This is the fixed half of a butt door hinge, screwed into the door frame. Distances run along the pin's axis from one end of the hinge.

- Mortise: 101.6 mm long, 3 mm deep, square corners. The free edge is 38.1 mm from the axis; the inner face is 0.8 mm from it.
- Two turning stacks of the door half, 12 mm across and 25.6 mm long, centred at 30.7 and 70.9 mm. Each needs 0.2 mm of end play. Swing: 180 degrees or more.
- Pin: 5.9 mm, from 8.0 to 93.6 mm. Its last 8 mm is knurled to 6.08 mm, enters last and must be gripped.
- End tips: 12 mm heads on M7 x 0.75 stems, 7.5 mm long.
- Fixing: 5 mm wood screws, 90 degree heads.
- Loads: 600 N along the pin; 150 N square to the leaf.
- Solid yellow-gold colour, no seam. 30,000 a year.

The two stacks with their play take 25.8 mm each, which leaves knuckles of 17.8, 14.4 and 17.8 mm. Barrel and leaf come as one extruded and drawn section in brass CW617N, so there is no seam and a scratch stays yellow. The barrel is 12 mm, flush with the stacks.

The notches are milled to 7 mm from the axis and pass the turning parts with 1 mm to spare. The bore is reamed to 6 mm: 0.1 mm free on the plain pin and 0.08 mm tight on the knurl.

Each end is tapped 9 mm deep, two pitches more than the stem, and drilled 6.25 mm to a depth of 10.5 mm. The knurl passes through that and bites in the 6 mm bore beyond, over 5.5 mm.

Four 5.7 mm holes sit in two rows 8.5 mm apart, to spread the screws across the grain. Their 10 mm countersinks leave a 0.85 mm land. With the barrel taken as locked, 150 N at the screws puts about 37 MPa in the necks.

CAD program (CadQuery, mm):

```python
"""Frame leaf.

The pin's axis is x, and x = 0 is halfway along it, 50.8 mm from either end of the hinge.
The leaf reaches towards -y with its back up.
"""

import cadquery as cq

HEIGHT = 101.6          # fits a 4 in square-cornered mortise
REACH = 38.1            # axis to free edge: 3 in wide when open
LEAF_T = 3
LEAF_GAP = 1.6          # between parallel leaves
BARREL_D = 12
KNUCKLE_L = 14.4        # the middle knuckle here, and the one inside each turning stack
BEARING_ROOM = 5.7
NOTCH = 7               # axis to the edge that passes the other leaf's knuckles
ROOT_R = 0.5            # blends of knuckle and leaf
HOLE_D = 5.7
HOLE_ROWS = [(38.5, 17.5), (13.5, 9)]       # from the middle, from the free edge
SINK_D = 10             # takes the 90 degree head of a 5 mm wood screw
BORE_D = 6              # for the pin
THREAD_D, THREAD_P = 7, 0.75        # M7 x 0.75, done up by hand until the head seats
STEM_L = 7.5
SOCKET_L = STEM_L + 2 * THREAD_P    # tapped depth in the end knuckles
SOCKET_SINK_D = 7.5
CORE_D, CORE_L = THREAD_D - THREAD_P, SOCKET_L + 2 * THREAD_P   # tap drill
R = BARREL_D / 2
FACE = LEAF_GAP / 2
PITCH = KNUCKLE_L + BEARING_ROOM
HOLES = [(edge, s * x) for s in (-1, 1) for x, edge in HOLE_ROWS]

plate = (
    cq.Workplane("XY")
    .box(HEIGHT, REACH, LEAF_T, centered=(True, False, False))
    .translate((0, -REACH, FACE))
)

notches = (
    cq.Workplane("XY")
    .pushPoints([(-PITCH, 0), (PITCH, 0)])
    .box(KNUCKLE_L + 2 * BEARING_ROOM, 2 * NOTCH, 2 * BARREL_D)
)

leaf = (
    cq.Workplane("YZ", origin=(-HEIGHT / 2, 0, 0))
    .circle(R)
    .extrude(HEIGHT)
    .union(plate)
    .edges("|X")
    .edges(cq.selectors.BoxSelector((-1, -R, 0), (1, 0, R)))
    .fillet(ROOT_R)
    .cut(notches)
    .faces(">X")
    .workplane(origin=(0, 0, 0))
    .hole(BORE_D)
)

# screw holes, sunk from the face towards the other leaf
leaf = (
    leaf.copyWorkplane(cq.Workplane("YX", origin=(0, -REACH, FACE)))
    .pushPoints(HOLES)
    .cskHole(HOLE_D, SINK_D, 90)
)

# threaded sockets in the end knuckles
for end in ("<X", ">X"):
    leaf = (
        leaf.faces(end)
        .workplane(origin=(0, 0, 0))
        .hole(CORE_D, CORE_L)
        .faces(end)
        .workplane(origin=(0, 0, 0))
        .cskHole(THREAD_D, SOCKET_SINK_D, 90, SOCKET_L)
    )

result = leaf
```
